When the fuse link in an outdoor pole-top cutout melts, a hinged flipper must swing 90 degrees and pull the link's leader out of its tube; we need the torsion spring that drives it, 100,000 a year at one per cutout. The spring goes round a 10 mm sleeve on the flipper's pin, between ears 22.2 mm apart, and pushes the flipper's web away from a fixed roof: with the flipper loaded, these two faces are parallel, each 8.5 mm from the pin's axis, and a crossbar 17.5 mm in front of that axis ends the room for the leg on the roof. It must give 1.0 to 1.4 N·m when loaded, as more would overstrain the link, and at least 0.1 N·m at the end of the swing, after years held loaded in rain at -40 to 55 °C.

The spring waits wound for years, so stress and rust decide the wire: 301 stainless, drawn to about 1,650 MPa and coiled, with no coating for the legs to rub off.

- **Torque:** 2.2 mm wire, 14 mm mean diameter, 8.5 turns. Wound 105 degrees it gives 193,000 MPa × 1.15 mm⁴ × 1.83 rad / 384 mm = 1.06 N·m. After the 90 degree swing, 15 degrees remain: 1.06 × 15/105 = 0.15 N·m.
- **Stress:** 32 × 1,060 / (π × 2.2³) = 1,010 MPa, or about 1,150 with the coil's curvature. In 2 mm wire the same torque would give 1,350 before curvature.
- **Fit:** loaded, the coil is 21.7 mm long between the ears and clears the sleeve by 0.9 mm all round, which matters because winding tightens it.
- **Legs:** the half turn puts them on opposite sides, both pointing forward. They are 15 mm long, ending short of the crossbar, and splay 1.5 degrees each, so their tips bear and the coil stays 0.4 mm off both faces.

The shape is drawn loaded.

CAD program (CadQuery, mm):

```python
"""Flipper spring. One leg lies under the trunnion's roof, the other on the flipper's web."""

from math import cos, radians, sin
import cadquery as cq


def polar(r, angle, about=(0, 0)):
    return about[0] + r * cos(radians(angle)), about[1] + r * sin(radians(angle))


COIL_WIRE = 2.2
COIL_R = 7
COIL_TURNS = 8.5
COIL_PITCH = 2.3
COIL_LEG = 15
COIL_SPLAY = 1.5
COIL_ANGLE = 360 * COIL_TURNS - 2 * COIL_SPLAY
COIL_H = COIL_PITCH * COIL_ANGLE / 360
COIL_TIPS = [
    cq.Vector(*polar(-COIL_LEG, -side * COIL_SPLAY, polar(COIL_R, side * (90 - COIL_SPLAY))), side * COIL_H / 2)
    for side in (-1, 1)
]

coil = cq.Wire.makeHelix(COIL_PITCH, COIL_H, COIL_R).moved(
    cq.Location((0, 0, -COIL_H / 2), (0, 0, 1), COIL_SPLAY - 90)
).Edges()[0]
path = cq.Wire.assembleEdges([
    cq.Edge.makeLine(COIL_TIPS[0], coil.startPoint()),
    coil,
    cq.Edge.makeLine(coil.endPoint(), COIL_TIPS[1]),
])

result = (
    cq.Workplane(cq.Plane(origin=COIL_TIPS[0], normal=coil.startPoint() - COIL_TIPS[0]))
    .circle(COIL_WIRE / 2)
    .sweep(path, isFrenet=True, transition="transformed")
)
```
